Design the face of the robot's core that holds its power supply and swings open for repairs. Two are needed a year.

The datum is the panel's centre on its outer face, 44 mm from the core's centre. Three M3 x 30 hinge bolts lie 69.5 mm out at 0, 120 and 240°, 4 mm in from the outer face. Each passes through corner lugs 19.8 mm over their outer faces and must clamp them. Adjoining panels, at the same distance from the core's centre, meet this one at 70.53°.

It carries:
- a battery pack of 34 x 56 x 17 mm, 66 g, held by two 8 x 1 mm straps;
- a snap-in switch for a 19.2 x 13 mm opening in a 1.4 mm wall;
- a charging socket with a 12 mm threaded neck, 11 mm over its flats, which must not turn.

Switch and socket are worked from outside. The pack must stay put in a tumble, which loads a hinge with about 150 N.

The pack is the heavy item, so it sits near the middle, 10 mm to one side. That leaves room for the socket at 21 mm and the switch at 40 mm on the other side.

A cradle with 2 mm walls, 10 mm high, holds the pack with 0.3 mm all round. Its floor is raised 3.2 mm, so both straps pass beneath the pack in tunnels 1.6 mm high and none shows outside. The tunnels are narrow enough to print as bridges.

The 3 mm plate is thinned to 1.4 mm at the ends of the switch's opening, where the catches grip. The socket's hole has two flats that stop it turning.

Each hinge has two knuckles 20 mm apart, and an insert in the far one lets the bolt clamp the lugs. The whole panel is one PLA print, outer face down for a smooth finish.

CAD program (build123d, mm):

```python
"""Battery panel."""

import math
from build123d import *

M3_CLEAR = 3.4
INSERT_D = 4
INSERT_L = 4
PUSH = 0.3
LEAD_IN = 0.5
PANEL_OUT = 44  # core centre to the outer face
PANEL_T = 3
PANEL_LONG = 59.5  # panel centre to a long edge
PANEL_SHORT = 64.5  # panel centre to a short edge; the head of an adjoining panel's hinge bolt passes just outside it on its way in
SEAM = 0.3  # between the mitres of two panels
KNUCKLE_AT = 69.5  # panel centre to a hinge bolt
KNUCKLE_D, KNUCKLE_T, KNUCKLE_SPAN = 8, 5, 30
KNUCKLE_ROOT = 12  # how far its gusset runs back on to the panel
PACK = (34, 56, 17)
PACK_X = -10
CRADLE_FLOOR, CRADLE_WALL, CRADLE_H = 3.2, 2, 10
STRAP_W, STRAP_T, STRAP_Y = 8, 1, 15
SWITCH_X = 40
SWITCH_CUT, SWITCH_PANEL_T = (19.2, 13), 1.4  # the standard cut-out of a 21 x 15 rocker switch
JACK_X = 21  # the charging socket, for a 5.5 x 2.1 barrel plug
JACK_D = 12
JACK_FLATS = 11
HALF_ANGLE = math.asin(1 / math.sqrt(3))  # of a panel's mitre: half the angle at which two panels meet
PACK_AT = PANEL_T + CRADLE_FLOOR
UP = (Align.CENTER, Align.CENTER, Align.MIN)


def six_sided(long, short):
    """A triangle with its tips cut off; one short edge faces +x."""
    with BuildSketch() as outline:
        RegularPolygon(long, 3, major_radius=False)
        RegularPolygon(short, 3, major_radius=False, rotation=180, mode=Mode.INTERSECT)
    return outline.sketch


def pair(profile, span, thickness, bore, at):
    """Two lugs of one profile (drawn in XZ), span over their outer faces, bored in line at (x, z). Their edges and the mouths of their holes lead in."""
    with BuildPart() as lugs:
        with BuildSketch(Plane.XZ.offset(-span / 2), Plane.XZ.offset(span / 2 - thickness)):
            add(profile)
            with Locations(at):
                Circle(bore / 2, mode=Mode.SUBTRACT)
        extrude(amount=thickness)
        chamfer(lugs.faces().filter_by(Plane.XZ).edges(), LEAD_IN)
    return lugs.part


def bare_panel():
    """Outer face on z = 0, the core's inside toward +z; two hinge knuckles on each short edge."""
    r = KNUCKLE_D / 2
    with BuildSketch() as knuckle:
        with Locations((KNUCKLE_AT, r)):
            Circle(r)
        Polygon((KNUCKLE_AT - KNUCKLE_ROOT, 0), (KNUCKLE_AT + r * math.tan(math.pi / 8), 0), (KNUCKLE_AT + r * math.sqrt(0.5), r - r * math.sqrt(0.5)),
                (KNUCKLE_AT, KNUCKLE_D), (KNUCKLE_AT - r, KNUCKLE_D), (KNUCKLE_AT - KNUCKLE_ROOT, PANEL_T), align=None)
    knuckles = pair(knuckle.sketch, KNUCKLE_SPAN, KNUCKLE_T, M3_CLEAR, (KNUCKLE_AT, r))
    with BuildPart() as hinge:  # the bolt is pushed through and draws an insert in the far knuckle against a step: eight turns clamp the lugs
        add(knuckles)
        with Locations(Location((KNUCKLE_AT, KNUCKLE_SPAN / 2, r), (90, 0, 0))):
            Cylinder(INSERT_D / 2, INSERT_L, align=UP, mode=Mode.SUBTRACT)
    mitre = PANEL_LONG - ((PANEL_OUT - PANEL_T) / math.tan(HALF_ANGLE) - SEAM / 2 / math.sin(HALF_ANGLE))
    with BuildPart() as bevel:
        with BuildSketch(Plane.XZ):
            Polygon((-PANEL_LONG, PANEL_T - mitre * math.tan(HALF_ANGLE)), (mitre - PANEL_LONG, PANEL_T), (-PANEL_LONG, PANEL_T), align=None)
        extrude(amount=PANEL_LONG, both=True)
    with BuildPart() as panel:
        extrude(six_sided(PANEL_LONG, PANEL_SHORT), PANEL_T)
        with PolarLocations(0, 3):
            add(bevel.part, mode=Mode.SUBTRACT)
            add(hinge.part)
    return panel.part


plain = bare_panel()
width, length = PACK[0] + 2 * PUSH, PACK[1] + 2 * PUSH
with BuildPart() as panel:
    add(plain)
    with Locations((PACK_X, 0, PANEL_T)):  # cradle
        Box(width + 2 * CRADLE_WALL, length + 2 * CRADLE_WALL, CRADLE_H, align=UP)
    with Locations((PACK_X, 0, PACK_AT)):
        Box(width, length, CRADLE_H, align=UP, mode=Mode.SUBTRACT)
    with Locations((PACK_X, STRAP_Y, PANEL_T), (PACK_X, -STRAP_Y, PANEL_T)):  # a tunnel for each strap, and a gap in both walls
        Box(2 * width, STRAP_W + 1, STRAP_T + 0.6, align=UP, mode=Mode.SUBTRACT)
        with GridLocations(PACK[0] + 2 * CRADLE_WALL, 0, 2, 1):
            Box(2 * CRADLE_WALL, STRAP_W + 1, CRADLE_H, align=UP, mode=Mode.SUBTRACT)
    with Locations(Location((SWITCH_X, 0, 0), (0, 0, 90))):  # cut-out, thinned for the switch's catches
        Box(*SWITCH_CUT, PANEL_T, align=UP, mode=Mode.SUBTRACT)
        with Locations((0, 0, SWITCH_PANEL_T)):
            Box(SWITCH_CUT[0] + 4, SWITCH_CUT[1], PANEL_T, align=UP, mode=Mode.SUBTRACT)
    with BuildSketch(), Locations((JACK_X, 0)):  # its flats keep the charging socket from turning
        Circle((JACK_D + PUSH) / 2)
        Rectangle(2 * JACK_D, JACK_FLATS + PUSH, mode=Mode.INTERSECT)
    extrude(amount=PANEL_T, mode=Mode.SUBTRACT)

result = panel.part
```
